Two halves, parted at y = 0, make the fork that carries a toy robot's arm, and this is the half at negative y, needed 200,000 times a year. With x outward from the body's shoulder face and z up, the fork swings in a bore 14.4 mm across from x 0 to −4.2, with a 12 × 1.5 mm friction ring, and carries the arm's 5.5 mm pin at x 16.3, z 0, which ends at y −7.9; the arm's tongue is 4.1 mm thick, rounded to 6.5 mm radius, and rests on the other half at y +2.05. A 5.5 × 1.5 mm ring round the pin must hold the arm level (9 mN m), the other half brings a 5.0 mm boss for a 2.3 mm screw at (5.6, −6.8), 1.2 mm proud, and a 1.9 mm dowel, 2.5 mm long, at (4.4, 7.0), and the pin may be pulled outward with 70 N.

The hinge's friction decides the inner face. The boss round the pin, 9.6 mm across, ends 1.1 mm short of the tongue, so the ring between them is squeezed by 0.4 mm and pushes the tongue against the other half. The rest of the cheek stays 0.1 mm clear. The slot begins at x 9.4, 0.4 mm short of the tongue's round end.

The part is injection moulded in ABS, hollow, with side walls of about 1.3 mm. Where the peg grows out, the wall is 2.2 mm, because the whole pull passes there.

The half peg has a 2 mm groove for the swing ring and a flange that reaches 1.4 mm past the bore's edge. With both halves together, 70 N on 69 mm² gives 1 MPa. A cone behind the flange lets the ring be pushed on after the halves are closed. The peg is cored out to thin its wall, which still isn't even: 2.6 mm under the groove and 3.6 mm beside it, against 1.3 mm at the sides, so the peg cools last and may sink a little. The core should be 9 mm across instead of 6.8, in both halves: that leaves 1.5 and 2.5 mm, and 70 N on the 49 mm² under the groove is still only 1.4 MPa.

A 7 mm tube takes the other half's boss and sinks the screw's head; a second hole takes the dowel, so the halves can't shift.

The model, in FreeCAD:

```python
"""Fork cap. The half with the screw's well and the friction ring of the hinge."""

import FreeCAD as App
import Part
from FreeCAD import Vector
from math import cos, radians, sin, tan

FRONT, BACK = -1, 1  # the fork's halves: this one at -y, the other at +y
DRAFT, FINE_DRAFT = 1.0, 0.6  # of walls; of ribs, bosses and bores
ROOT_R = 0.5
CLEAR_D = 2.6
BOSS_D = 5.0
WELL_D, TUBE_D = 4.8, 7.0
SPIGOT = 1.2  # a boss enters its tube so far
SQUEEZED = 1.2
GROOVE_W = 2.0
BORE_L = 4.2
PEG_PLAY = 0.2
SHOULDER_RING = 12.0
PEG_WALL = 1.5
GROOVE_R = 0.4
SHOULDER_PEG = (1.6, 2.8, 3.4)
HINGE_SQUEEZED = 1.1  # the hinge's ring lies flat, and presses the tongue against the other cheek
HINGE_LAND = 0.1  # that cheek's boss stands so far into the slot and bears the tongue, so that the ring keeps its squeeze
FORK_H, FORK_W, FORK_NOSE, HINGE_X = 14.0, 7.6, 7.2, 16.3  # half height, half width, nose radius, place of the pin
FORK_SLOT, FORK_SCREW, FORK_SEAT, FORK_DOWEL = 9.4, (5.6, -6.8), 2.7, (4.4, 7.0)
FORK_ROOT = 2.4  # x of the inner face of the wall from which the peg grows; its outer face is at PEG_PLAY
PIN_D = 5.5
PIN_RIM_D = 9.6
PIN_RIM_H = 0.5
TONGUE_T = 4.0


def lean(length, draft=FINE_DRAFT):
    """How far a drafted face moves over that length."""
    return abs(length) * tan(radians(draft))


def spot(axis, u, v, w):
    """The point at w along an axis; u and v are the other two coordinates, in the order x, y, z."""
    return Vector(*{"x": (w, u, v), "y": (u, w, v), "z": (u, v, w)}[axis])


def post(at, y0, y1, d, draft=FINE_DRAFT):
    """A drafted boss or hole along y: d across at y0, and wider toward y1."""
    return Part.makeCone(d / 2, d / 2 + lean(y1 - y0, draft), abs(y1 - y0), Vector(at[0], y0, at[1]), Vector(0, y1 - y0, 0))


def outline(corners):
    """A closed wire through (point, rounding) corners."""
    bends = []
    for i, (p, r) in enumerate(corners):
        if not r:
            bends.append((p,))
            continue
        u = (corners[i - 1][0] - p).normalize()
        v = (corners[(i + 1) % len(corners)][0] - p).normalize()
        half_angle = u.getAngle(v) / 2
        reach = r / tan(half_angle)
        middle = p + (u + v).normalize() * (r / sin(half_angle) - r)
        bends.append((p + u * reach, middle, p + v * reach))
    edges = []
    for i, bend in enumerate(bends):
        edges.append(Part.LineSegment(bends[i - 1][-1], bend[0]).toShape())
        if len(bend) == 3:
            edges.append(Part.Arc(*bend).toShape())
    return Part.Wire(edges)


def prism(x0, x1, z0, z1, y0, y1):
    """A drafted rib or pocket along y: the rectangle at y0, wider toward y1."""
    wires = []
    for y, g in ((y0, 0), (y1, lean(y1 - y0))):
        points = [(x0 - g, z0 - g), (x1 + g, z0 - g), (x1 + g, z1 + g), (x0 - g, z1 + g), (x0 - g, z0 - g)]
        wires.append(Part.makePolygon([Vector(x, y, z) for x, z in points]))
    return Part.makeLoft(wires, True, True)


def turned(axis, profile, at=(0, 0), angle=360):
    """A solid of revolution from (radius, height) points; a third number rounds that corner."""
    corners = [(spot(axis, at[0], at[1] + r, w), rounding[0] if rounding else 0) for r, w, *rounding in profile]
    return Part.Face(outline(corners)).revolve(spot(axis, *at, 0), spot(axis, 0, 0, 1), angle)


def screw_well(axis, at, seam, way, length, seat):
    """Socket for the other half's boss, hole for the screw and well for its head."""
    steps = [(0, -1), (BOSS_D / 2 + 0.15, -1), (BOSS_D / 2 + 0.1, SPIGOT), (CLEAR_D / 2, SPIGOT), (CLEAR_D / 2, seat), (WELL_D / 2, seat), (WELL_D / 2 + lean(length - seat), length), (0, length)]
    return turned(axis, [(r, seam + way * w) for r, w in steps], at)


def bore_r(ring):
    """Radius of the bore that squeezes an O-ring on its peg."""
    return ring / 2 + SQUEEZED


def peg_profile(ring, lip, start):
    """(radius, depth) along a friction peg: journal, ring groove, journal, face of the flange."""
    r, land, end = bore_r(ring) - PEG_PLAY, (BORE_L - GROOVE_W) / 2, BORE_L + PEG_PLAY
    return [(r, -start), (r, land), (ring / 2, land), (ring / 2, land + GROOVE_W), (r, land + GROOVE_W), (r, end), (r + lip, end)]


def peg_end(sizes):
    return BORE_L + PEG_PLAY + sizes[1]


def arm_peg(axis, way, ring, sizes, start, angle=360):
    """The fork's peg; its ring is pushed on over the cone behind the flange."""
    profile, end = peg_profile(ring, sizes[0], start), peg_end(sizes)
    (rim, face), corners = profile[-1], [(r, w, GROOVE_R) if r == ring / 2 else (r, w) for r, w in profile]
    corners += [(rim, face + 1, GROOVE_R), (ring / 2 - 0.1, end - 0.1), (0, end), (0, -start)]
    return turned(axis, [(r, way * w, *rounding) for r, w, *rounding in corners], angle=angle)


def peg_core(axis, way, sizes, start):
    r, end = sizes[2], peg_end(sizes) - PEG_WALL
    return turned(axis, [(0, -way * start), (r, -way * start), (r, way * end, 0.8), (0, way * end)])


def fork_outline(y, inset=0.0):
    """A fork's cheek: x runs outward from the seat."""
    a, nose = radians(62), FORK_NOSE - inset
    corner, flank, meet = (PEG_PLAY + inset, FORK_H - 1.1 * inset), (10.5, FORK_H - 3 - inset), (HINGE_X + nose * cos(a), nose * sin(a))

    def p(q, s):
        return Vector(q[0], y, s * q[1])

    return Part.Wire([
        Part.Arc(p(corner, 1), p(flank, 1), p(meet, 1)).toShape(),
        Part.Arc(p(meet, 1), Vector(HINGE_X + nose, y, 0), p(meet, -1)).toShape(),
        Part.Arc(p(meet, -1), p(flank, -1), p(corner, -1)).toShape(),
        Part.LineSegment(p(corner, -1), p(corner, 1)).toShape(),
    ])


def fork_half(side):
    """The half of a shoulder fork on that side of y = 0, without its screw."""
    cheek, outer, rim = side * (TONGUE_T / 2 + 0.15), side * FORK_W, 1.3
    hinge = (HINGE_X, 0)

    half = Part.makeLoft([fork_outline(0), fork_outline(outer, lean(outer, DRAFT))], True, True)
    edges = [e for e in half.Edges if abs(e.CenterOfMass.y - outer) < 0.01 and e.CenterOfMass.x > 2]
    half = half.makeFillet(1.3, edges)

    floor = outer - side * 1.6
    half = half.cut(Part.makeLoft([fork_outline(-side, rim), fork_outline(floor, rim + 0.15)], True, True))
    within = Part.makeLoft([fork_outline(0, 0.6), fork_outline(outer, 0.7)], True, True)
    ribs = [prism(x0, x1, -16, 16, 0, outer - side).common(within) for x0, x1 in ((FORK_SLOT - 1.2, FORK_SLOT), (0, FORK_ROOT))]
    half = half.fuse(ribs).removeSplitter()

    # inside corners: all round the floor, and where the ribs meet the flanks
    corners = []
    for e in half.Edges:
        middle = e.CenterOfMass
        on_floor = abs(middle.y - floor) < 0.01
        upright = 0.1 < side * middle.y < abs(floor) and 2 < middle.x < 10
        if on_floor or upright:
            corners.append(e)
    half = half.makeFillet(ROOT_R, corners)

    half = half.fuse(arm_peg("x", -1, SHOULDER_RING, SHOULDER_PEG, 1.2, -side * 180)).removeSplitter()
    half = half.fuse(post(hinge, outer + side * PIN_RIM_H, outer - side, PIN_RIM_D, 20)).removeSplitter()
    half = half.cut(prism(FORK_SLOT, 30, -20, 20, cheek, -side))
    half = half.fuse(post(hinge, cheek - (HINGE_LAND if side == BACK else 0), outer - side, PIN_RIM_D)).removeSplitter()
    half = half.cut(post(hinge, outer + side, 0, PIN_D + 0.22))
    return half.cut(peg_core("x", -1, SHOULDER_PEG, FORK_ROOT + 0.3))


half = fork_half(FRONT)
half = half.fuse([post(FORK_SCREW, 0, 1 - FORK_W, TUBE_D), post(FORK_DOWEL, 0, 1 - FORK_W, 4.4)]).removeSplitter()
half = half.cut(screw_well("y", FORK_SCREW, 0, -1, FORK_W + 1, FORK_SEAT))
half = half.cut(post(FORK_DOWEL, -5.5, 0.1, 2.0))
ring_floor = -TONGUE_T / 2 - 0.05 - HINGE_SQUEEZED
half = half.cut(Part.makeCylinder((PIN_RIM_D + 0.6) / 2, -1 - ring_floor, Vector(HINGE_X, ring_floor, 0), Vector(0, 1, 0)))

result = half.removeSplitter()
Part.show(result)
```
